Two of these run on one large gear: one drives the steering of a mobile machine, the other turns its angle sensor. Heights are from the large gear's lower face.

- Large gear: 120 teeth, module 1.5, 20° pressure angle, 15 mm wide. Ratio 5:1, centre distance 108 mm.
- Shaft: 16 mm, coming down from above and ending at height 0. Its 5 mm key lies from 2 to 25 mm and stands 10 mm from the axis.
- Room: a plate above at 29 mm, a deck below at −11 mm.
- Peak torque 30 N m, both ways, with frequent reversals.
- It must not creep along the shaft.
- Dry space, light grease.
- 600 a year, one design for both places.

The ratio fixes 24 teeth and a 36 mm pitch circle. At 30 N m the tooth force is 30 / 0.018 = 1,667 N. Over 15 mm of width that bends the tooth root with about 220 MPa, which C45 carries without hardening. The flanks do need it: at the pitch point they bear 190 × 2.5 × √(1,667 / (15 × 36) × 6 / 5), about 910 MPa, and soft C45 lasts only up to about 550 MPa, so unhardened teeth would pit. The teeth must be induction-hardened to 50 to 55 HRC; the large gear's teeth bear the same pressure and need the same. The blank is turned, the teeth are hobbed and hardened, and the part is blackened.

The toothed length is 17 mm, one more than the gear at each end, so small height errors cost no contact. Above the teeth a 28 mm hub brings the total to 28 mm. It covers the whole key and leaves 2 mm under the plate.

The keyway is 5 mm wide with its floor 10.3 mm from the axis, clear of the key's top. An M5 set screw goes through the hub opposite the keyway, 22.5 mm above the pinion's lower face. There it bears on the plain side of the shaft, and its hole stays out of the teeth.

The model, in build123d:

```python
"""Pinion. Its lower face is at z = 0, which is 1 mm below the large gear's lower face."""

import math
from build123d import *

def sin(a):
    return math.sin(math.radians(a))


def cos(a):
    return math.cos(math.radians(a))


def polar(r, a, about=(0, 0)):
    return about[0] + r * cos(a), about[1] + r * sin(a)


def outline(points):
    """A sketch through the points; a third number rounds that corner."""
    with BuildSketch() as sketch:
        turn = sum(a[0] * b[1] - a[1] * b[0] for a, b in zip(points, [*points[1:], points[0]]))
        Polygon(*[p[:2] for p in (points if turn > 0 else points[::-1])], align=None)
        for p in points:
            if len(p) > 2:
                fillet(sketch.vertices().sort_by_distance((p[0], p[1], 0))[0], p[2])
    return sketch.sketch


MODULE = 1.5
PINION_TEETH = 24
GEAR_H = 15
BACKLASH = 0.12
PINION_H = GEAR_H + 2
PINION_HUB = (28, 28)
PINION_BORE = 16
PINION_SCREW_Z = 22.5
UP = (0, 0, 1)
BASE = (Align.CENTER, Align.CENTER, Align.MIN)


def flat(z):
    return Plane.XY.offset(z)


def boss(d, start, end, mode=Mode.ADD):
    way = Vector(end) - Vector(start)
    with Locations(Plane(start, z_dir=way)):
        Cylinder(d / 2, way.length, align=BASE, mode=mode)


def block(x, y, z, r=0, mode=Mode.ADD):
    """A box between the limits, with upright edges of radius r."""
    extrude(flat(z[0]) * outline([(i, j, r) if r else (i, j) for i, j in ((x[0], y[0]), (x[1], y[0]), (x[1], y[1]), (x[0], y[1]))]), z[1] - z[0], dir=UP, mode=mode)


def spun(profile, arc=360, mode=Mode.ADD):
    """Revolves a half section (r, z) about z."""
    revolve(Plane.XZ * outline(profile), Axis.Z, arc, mode=mode)


def involute(teeth):
    """A spur gear's outline with a tooth on +x."""
    pitch = MODULE * teeth / 2
    base, root, tip = pitch * cos(20), pitch - 1.25 * MODULE, pitch + MODULE
    roll = lambda r: math.degrees(math.tan(a := math.acos(min(base / r, 1))) - a)
    half = lambda r: math.degrees((math.pi * MODULE / 2 - BACKLASH) / 2 / pitch) + roll(pitch) - roll(r)
    start = max(base, root)
    edges = []
    for a in (360 * k / teeth for k in range(teeth)):
        for s in (-1, 1):
            edges.append(Edge.make_three_point_arc(*[polar(r, a + s * half(r)) for r in (start, (start + tip) / 2, tip)]))
            if start > root:
                edges.append(Edge.make_line(polar(root, a + s * half(root)), polar(start, a + s * half(start))))
        edges.append(Edge.make_three_point_arc(polar(tip, a - half(tip)), polar(tip, a), polar(tip, a + half(tip))))
        edges.append(Edge.make_three_point_arc(polar(root, a + half(root)), polar(root, a + 180 / teeth), polar(root, a + 360 / teeth - half(root))))
    return Face(Wire(edges))


PINION_R = MODULE * (PINION_TEETH / 2 + 1)
PINION_BLANK = [(PINION_BORE / 2 + 0.5, 0), (PINION_R, 0), (PINION_R, PINION_H), (PINION_HUB[0] / 2, PINION_H), (PINION_HUB[0] / 2, PINION_HUB[1] - 0.5), (PINION_HUB[0] / 2 - 0.5, PINION_HUB[1]),
                (PINION_BORE / 2 + 0.5, PINION_HUB[1]), (PINION_BORE / 2, PINION_HUB[1] - 0.5), (PINION_BORE / 2, 0.5)]
PINION_KEY = (5, 10.3)

with BuildPart() as pinion:
    extrude(involute(PINION_TEETH), PINION_H, dir=UP)
    spun([(0, PINION_H), *PINION_BLANK[3:6], (0, PINION_HUB[1])])
    spun([(0, 0), PINION_BLANK[0], *PINION_BLANK[:5:-1], (0, PINION_HUB[1])], mode=Mode.SUBTRACT)
    block((0, PINION_KEY[1]), (-PINION_KEY[0] / 2, PINION_KEY[0] / 2), (0, PINION_HUB[1]), mode=Mode.SUBTRACT)
    boss(5, (0, 0, PINION_SCREW_Z), (-PINION_R, 0, PINION_SCREW_Z), Mode.SUBTRACT)

result = pinion.part
```
